- Job: closes the connector box at the back of a robot's base and carries the two sockets for the cabinet's cables.
- Datum: the floor for heights, the box's centre line for widths.
- Box: a flat end face, 143 high and about 204 wide at the top, a little wider below. Its opening is 148 wide, from 18 to 125 high. A flat gasket lies between.
- Power socket: cut-out 112 × 35, four M4 screws on 130 × 32.
- Encoder socket: cut-out 65 × 35, four M4 screws on 83 × 32.
- Both housings are 48 high over their levers, and 10 longer than their screw pitch.
- Inside hangs a battery bracket on two M4 screws, 112 apart and 105 above the floor. An M5 earth screw is also needed.
- Loads: plugs pushed and pulled by hand.
- Environment: IP54, splashed coolant.
- 300 a year.

The plate has to stay flat on a gasket while heavy plugs are pulled, and to hold many small screws without nuts behind it. I use 5 mm S235, laser-cut, then drilled and tapped in a jig. Coolant would rust it, so it is painted; the threads and, on the inner face, a 12 mm circle round the earth thread are masked and stay bare, or the paint would insulate the earth. An M4 thread gets seven turns in that thickness.

The outline is 200 × 136, inside the end face at every height. Six M5 screws hold it. The upper and lower rows lie 7.5 mm outside the opening and at least 6.5 mm inside the plate's edge, so the gasket has land on both sides of each hole.

The power socket sits at 45 mm and the encoder socket at 96 mm. Their levers then pass with 3 mm between them. The bracket's threads lie beside the shorter encoder housing, and the earth thread in the free corner above the power socket.

The tapped holes open into the sealed box, so they must be filled with sealant. That is the weak point of this plate.

The model, in FreeCAD:

```python
"""Connector plate, lying flat: x runs across from the box's centre line, y is the height above the floor, and z = 0 is the face on the gasket."""

import FreeCAD as App
import Part
from FreeCAD import Vector

LID_T, LID_W, LID_Z = 5, 200, (3, 139)
# z, cut, pitch
POWER_PLUG, SIGNAL_PLUG = (45, (112, 35), (130, 32)), (96, (65, 35), (83, 32))  # heavy-duty connectors, sizes 24B and 10B
SHELF_Z = 84
SHELF_LEG = 30
CLEAR = {3: 3.4, 4: 4.5, 5: 5.5, 6: 6.6, 8: 9, 10: 11, 12: 13.5}


def oblong(u0, u1, v0, v1, radius, z0, z1):
    """A block from z0 to z1 with rounded upright edges."""
    box = Part.makeBox(u1 - u0, v1 - v0, z1 - z0, Vector(u0, v0, z0))
    upright = [e for e in box.Edges if abs(e.Vertexes[0].Z - e.Vertexes[1].Z) > 1e-6]
    return box.makeFillet(radius, upright)


def drill(points, d):
    """Cylinders for like holes through the plate."""
    return [Part.makeCylinder(d / 2, LID_T + 2, Vector(x, y, -1)) for x, y in points]


def square(u, v):
    return [(a * u / 2, b * v / 2) for a, b in ((1, 1), (-1, 1), (-1, -1), (1, -1))]


LID_POINTS = [(y, z) for y in (-89, 0, 89) for z in (10.5, 132.5)]
PLUG_POINTS = [(y, plug_z + z) for plug_z, cut, pitch in (POWER_PLUG, SIGNAL_PLUG) for y, z in square(*pitch)]
SHELF_POINTS = [(y, SHELF_Z + SHELF_LEG - 9) for y in (-56, 56)]
EARTH_POINT = (-64, 72)

lid = oblong(-LID_W / 2, LID_W / 2, *LID_Z, 6, 0, LID_T)

plug_windows = [
    oblong(-w / 2, w / 2, z - h / 2, z + h / 2, 2, -1, LID_T + 1)
    for z, (w, h), pitch in (POWER_PLUG, SIGNAL_PLUG)
]
lid_holes = drill(LID_POINTS, CLEAR[5])
taps = drill(PLUG_POINTS + SHELF_POINTS, 4) + drill([EARTH_POINT], 5)

result = lid.cut(plug_windows + lid_holes + taps)
Part.show(result)
```
